- White cover for the left side of a floor robot. It takes knocks from trolleys.
- Datum: floor under the robot's middle; x left, y rearward, z up, in mm.
- Outer surface, common to all covers: half width 207, 201.5 and 195.5 and tail at y 285, 282 and 278, at z 30, 330 and 580; sides crowned at 3,000, tail at 2,000, corners 95.
- Chassis: underside z 112, M4 threads at (187, -84) and (188, -22).
- Top ring: upper face z 469, M4 threads at (181, ±70). Glued rubber washers there are 2.6 thick, 2 when tightened.
- Front cover: seam at y -108. Its tabs, up to 10 high, reach 7 behind this part at z 240 and 360.
- Black side strip: 3.3 under the surface; overlap it by 10. Its foot runs forward behind this cover to the front seam, up to z 119, with notches 16 wide for the lower ears; this cover ends at z 97. The visible edge between the two runs along y = -30 + 0.215 z, then rearward from about z 430, rising 0.33.
- Rear collar: seam at x 150. Top edge: z = 521 + 0.13 y, at most 550.5.
- 1,500 a year.

The surface curves both ways and needs fixing ears behind it, so I mould it in PC-ABS, which is tough at a 3 mm wall. Its shape follows the seams: a column at the front and an arm running back over the black strip to the rear corner.

Five ears, 12 mm wide and 3 mm thick with 4.5 mm holes, reach inward to the threads. The lower pair goes under the chassis and the upper three over the ring. Their seat faces are flat and the other faces have draft. The rubber washers absorb the height error between the two plates, so the screws do not strain the shell.

The shell slides on from the side after the washers are glued. These stand 0.6 mm proud of the fitted height, so each ear's tip has a 1 mm bevel to ride over them.

Along the front seam a tongue 2.2 mm thick reaches 8 mm forward, behind the front cover. With that cover's tabs behind this shell, neither edge can step in or out between the screws. The tongue is interrupted where the tabs pass.

The arm has an ear of its own and a rib. Without them its rear end would lie 190 mm behind the last screw, and a pull of 1 N there would bend the 3 mm wall about 5 mm outward, so a passing trolley could hook it.

The arm's ear is at (176, 185), with its seat at z 489 to pass over the black strip. I ask the strip's designer to replace the strip's screw into the top ring there with an M4 hexagon spacer, 15 mm high and 12 mm across flats, with an 8 mm stud below, a thread above and the same rubber washer glued on top. From the ring at z 469, the strip's 3 mm ear, the spacer and the tightened washer make 469 + 3 + 15 + 2 = 489.

The rib runs along the inside of the arm at z 515, from y 50 almost to the collar. It is 1.8 mm thick at its root and thins toward the collar for draft. At 8 mm deep it still lets the upper screws pass from above. With ear and rib, a pull of 10 N moves the end about 3 mm.

The part in CadQuery (millimetres):

```python
"""Left shell."""

from math import radians, sqrt, tan
import cadquery as cq

SKIN = [(30, 207, -263, 285), (330, 201.5, -253, 282), (580, 195.5, -233, 278)]  # height, half width, nose, tail
CORNER_R, NOSE_R, SIDE_R, TAIL_R, WIDEST_Y = 95, 900, 3000, 2000, 15
WALL = 3
SEAM = 0.6
WHITE_Z = 97
RIM_Z, RIM_RISE, RIM_TOP = 521, 0.13, 550  # upper edge of the white shells at y = 0, its slope, and its level at the rear
FRONT_SEAM = -108
REAR_SEAM = 150  # half width of the rear collar
STRIP_Y = -30
STRIP_LEAN = 0.215
ARM_Z = 410
ARM_RISE = 0.33
TONGUE, TONGUE_Z, SEAM_TABS, SEAM_TAB = (8, 2.2), (123, 498), (240, 360), (7, 12)
BASE_Z = 112
RING_TOP = 469
LUG_W, LUG_T = 12, 3
CUSHION = (12, 2.6, 2)  # rubber washers under the white shells' upper lugs take up the frame's tolerance: diameter, free and fitted thickness
SHELL_SEAT = RING_TOP + CUSHION[2]
SIDE_LUGS_LOW = [(187, -84), (188, -22)]
SIDE_LUGS_HIGH = [(181, -70), (181, 70)]
ARM_LUG, SPACER = [(176, 185)], 15  # the arm's own lug stands on a spacer, over the black strip's lug
ARM_RIB = (1.8, 8, 515, 50)  # thickness at the root, depth, height and front end
M4 = 4.5


def corner_centre(half, end, end_r):
    """Centre of the corner arc that touches both the crowned side and the crowned end."""
    way = 1 if end > 0 else -1
    a, b = cq.Vector(half - SIDE_R, WIDEST_Y), cq.Vector(0, end - way * end_r)
    ra, rb, span = SIDE_R - CORNER_R, end_r - CORNER_R, (b - a).Length
    run, u = (ra**2 - rb**2 + span**2) / (2 * span), (b - a).normalized()
    return a + u * run + cq.Vector(-u.y, u.x) * (way * sqrt(ra**2 - run**2)), a, b


def plan(z, half, nose, tail, inset=0):
    """The robot's outline from above: four crowned sides and four round corners."""
    front, side, nose_centre = corner_centre(half, nose, NOSE_R)
    rear, _, tail_centre = corner_centre(half, tail, TAIL_R)
    a, b = [front + (front - c).normalized() * (CORNER_R - inset) for c in (nose_centre, side)]
    c, d = [rear + (rear - c).normalized() * (CORNER_R - inset) for c in (side, tail_centre)]
    points = [(p.x, p.y) for p in (a, b, c, d)]
    points += [(-x, y) for x, y in points[::-1]]
    radii = [CORNER_R, SIDE_R, CORNER_R, TAIL_R, CORNER_R, SIDE_R, CORNER_R, NOSE_R]
    sketch = cq.Workplane("XY", origin=(0, 0, z)).moveTo(*points[0])
    for q, r in zip(points[1:] + points[:1], radii):
        sketch = sketch.radiusArc(q, inset - r)
    return sketch.close().val()


def skin(inset):
    return cq.Workplane(obj=cq.Solid.makeLoft([plan(*row, inset) for row in SKIN]))


def rim(y):
    """A point of the white shells' upper edge, seen from the side."""
    return y, RIM_Z + RIM_RISE * y


def rear_rim():
    """The same edge from the tail forward, to where it starts to fall."""
    return [(300, RIM_TOP + 0.5), (*rim((RIM_TOP - RIM_Z) / RIM_RISE), 150)]


def strip_edge(z):
    return STRIP_Y + STRIP_LEAN * z, z


def strip_knee(level, rise):
    """Where an edge of the strip turns into an edge of its arm."""
    return strip_edge((level + rise * STRIP_Y) / (1 - rise * STRIP_LEAN))


def lugs(points, z, inset, lead):
    """Ears that reach inward from a cover's wall. The face toward the plate is flat, the others have draft; lead bevels its tip."""
    under = z < BASE_Z
    seat, up = (z + LUG_T, -1) if under else (z, 1)
    root, tip, slope = 40, 6.5, tan(radians(0.55))
    ears = cq.Workplane("XY")
    for x, y in points:
        ends = []
        for run in (root, -tip):
            w, top = LUG_W / 2 + 2 * slope * run, seat + up * (LUG_T + slope * run)
            corners = [(y - w, seat), (y + w, seat), (y + w, top), (y - w, top)]
            ends.append(cq.Wire.makePolygon([cq.Vector(x + run, v, h) for v, h in corners], close=True))
        bevel = (
            cq.Workplane("XZ", origin=(x, y, seat))
            .polyline([(-tip, 0), (2 * lead - tip, 0), (-tip, up * lead)])
            .close()
            .extrude(LUG_W, both=True)
        )
        ears = ears.union(cq.Workplane(obj=cq.Solid.makeLoft(ends, True)).cut(bevel))
    holes = cq.Workplane("XY", origin=(0, 0, z - 1)).pushPoints(points).circle(M4 / 2).extrude(LUG_T + 2)
    return ears.intersect(skin(inset)).cut(holes)


def side_blank():
    edge, x, depth = FRONT_SEAM + SEAM / 2, REAR_SEAM + SEAM / 2, 80
    # a corner (y, z, r) is rounded
    corners = [(edge, WHITE_Z), (*strip_edge(WHITE_Z), 38), (*strip_knee(ARM_Z, ARM_RISE), 45),
               (300, ARM_Z + ARM_RISE * 300), *rear_rim(), rim(edge)]
    blank = cq.Workplane("YZ", origin=(x, 0, 0)).polyline([c[:2] for c in corners]).close().extrude(depth)
    for c in corners:
        if len(c) > 2:
            corner = cq.selectors.NearestToPointSelector((x + depth / 2, c[0], c[1]))
            blank = blank.edges("|X").edges(corner).fillet(c[2])
    return blank


def tongue_blank(front, rear):
    """The stretches of the seam between the tabs."""
    gap = SEAM_TAB[1] / 2 + 0.5
    ends = [TONGUE_Z[0], *(z + way * gap for z in SEAM_TABS for way in (-1, 1)), TONGUE_Z[1]]
    blank = cq.Workplane("XY")
    for low, high in zip(ends[::2], ends[1::2]):
        stretch = cq.Workplane("XY").box(80, rear - front, high - low, centered=False)
        blank = blank.union(stretch.translate((REAR_SEAM, front, low)))
    return blank


def seam_tongue():
    edge, (reach, thick), face = FRONT_SEAM + SEAM / 2, TONGUE, WALL + 0.2
    tongue = cq.Workplane("XY")
    for outer, front in ((face, edge - reach), (1, edge)):
        tongue = tongue.union(tongue_blank(front, edge + 3).intersect(skin(outer)))
    return tongue.cut(skin(face + thick))


def arm_rib():
    """Stiffens the arm from its front lug almost to the collar; it thins inward, for draft."""
    thick, depth, z, front = ARM_RIB
    root, end = 195, REAR_SEAM + 2
    return (
        cq.Workplane("ZY", origin=(root, (front + 300) / 2, z))
        .rect(thick, 300 - front)
        .extrude(root - end, taper=0.5)
        .intersect(skin(1))
        .cut(skin(WALL + depth))
    )


def make_left_shell():
    return (
        skin(0)
        .cut(skin(WALL))
        .intersect(side_blank())
        .union(lugs(SIDE_LUGS_LOW, BASE_Z - LUG_T, 1, lead=1))
        .union(lugs(SIDE_LUGS_HIGH, SHELL_SEAT, 1, lead=1))
        .union(lugs(ARM_LUG, SHELL_SEAT + LUG_T + SPACER, 1, lead=1))
        .union(arm_rib())
        .union(seam_tongue())
    )


result = make_left_shell()
```
